Design the short upright shaft that carries a belt pinion in a gantry's drive block. Heights count from the pinion's lower face. The pinion is bought, 10.4 mm long with a 6 H7 bore, and the belt pulls on it at 5.2 mm. A ball bearing of 5 mm bore sits below it, from -5.6 to -0.6 mm, and another above it, from 11.0 to 15.0 mm; neither may rub on the pinion. Under the lower bearing a coupling hub of 5 mm bore reaches down to -13.1 mm, with an M3 set screw at -9 mm. The shaft turns at up to 1,580 rpm with 0.2 N m. At a stall it sees 0.5 N m and 248 N of belt pull. The yearly need is 1,600.

Everything slides on from the ends, so the shaft steps down both ways from a 7 mm collar, 0.6 mm thick, between the lower bearing and the pinion. The pinion comes from the top. It first meets a 6.01 mm pilot that centres it, then a straight knurl of 6.06 mm over the lowest 4.5 mm, which holds the torque without a key. The pilot ends in a shoulder at 11 mm that keeps the upper bearing 0.6 mm off the pinion.

At a stall, 248 N between bearing centres 16.1 mm apart gives 1.0 N m of bending, or 47 MPa in the 6 mm section. Free-cutting steel is enough.

The shaft is turned and knurled in one chucking. Then the journals are ground to 5.007 mm for a light press in the bearings, and the steel is blackened. The coupling end is 4.98 mm, so the hub slides on, and a flat 6 mm long takes the set screw.

CAD program (CadQuery, mm):

```python
"""Pinion shaft. The pinion's lower face, from which the brief counts heights, lies at z = 30."""

import cadquery as cq

LEAD = 0.3
RING_FIT = 0.01
JOURNAL_FIT = 0.007
BELT_H = 35.2
PULLEY_L = 10.4
PULLEY_H = BELT_H - PULLEY_L / 2
LOWER_BEARING = (5, 16, 5)
UPPER_BEARING = (5, 13, 4)
BEARING_GAP = 0.6
LOWER_BEARING_H, UPPER_BEARING_H = PULLEY_H - BEARING_GAP - LOWER_BEARING[2], PULLEY_H + PULLEY_L + BEARING_GAP
SHAFT_D, SHAFT_FLAT = 5, 0.5
PINION_SEAT_D, PINION_COLLAR_D, PINION_KNURL, PINION_KNURL_L = 6, 7, 0.06, 4.5
PINION_END_H, PINION_FLAT_L = 17, 6


def turned(points):
    """A round body about z, from its half section as (diameter, z) points."""
    return (
        cq.Workplane("XZ")
        .polyline([(d / 2, z) for d, z in points])
        .close()
        .revolve(360, (0, 0, 0), (0, 1, 0))
    )


def shaft_profile(stock=0):
    """Half section as (diameter, h), from the coupling's end up."""
    collar, knurl_top, top = LOWER_BEARING_H + LOWER_BEARING[2], PULLEY_H + PINION_KNURL_L, UPPER_BEARING_H + UPPER_BEARING[2]
    plain, journal, knurl, seat = SHAFT_D - 2 * RING_FIT, SHAFT_D + JOURNAL_FIT + stock, PINION_SEAT_D + PINION_KNURL, PINION_SEAT_D + RING_FIT
    return [(plain - 2 * LEAD, PINION_END_H), (plain, PINION_END_H + LEAD), (plain, LOWER_BEARING_H), (journal, LOWER_BEARING_H + LEAD), (journal, collar),
            (PINION_COLLAR_D, collar), (PINION_COLLAR_D, PULLEY_H), (knurl, PULLEY_H), (knurl, knurl_top), (seat, knurl_top + LEAD), (seat, UPPER_BEARING_H - LEAD),
            (seat - LEAD, UPPER_BEARING_H), (journal, UPPER_BEARING_H), (journal, top - LEAD), (journal - 2 * LEAD, top)]


profile = shaft_profile()
shaft = turned([(0, profile[0][1]), *profile, (0, profile[-1][1])])
flat = (
    cq.Workplane("XY", origin=(SHAFT_FLAT - SHAFT_D / 2 - SHAFT_D, 0, PINION_END_H))
    .box(SHAFT_D, SHAFT_D, PINION_FLAT_L, centered=(False, True, False))
)

result = shaft.cut(flat)
```
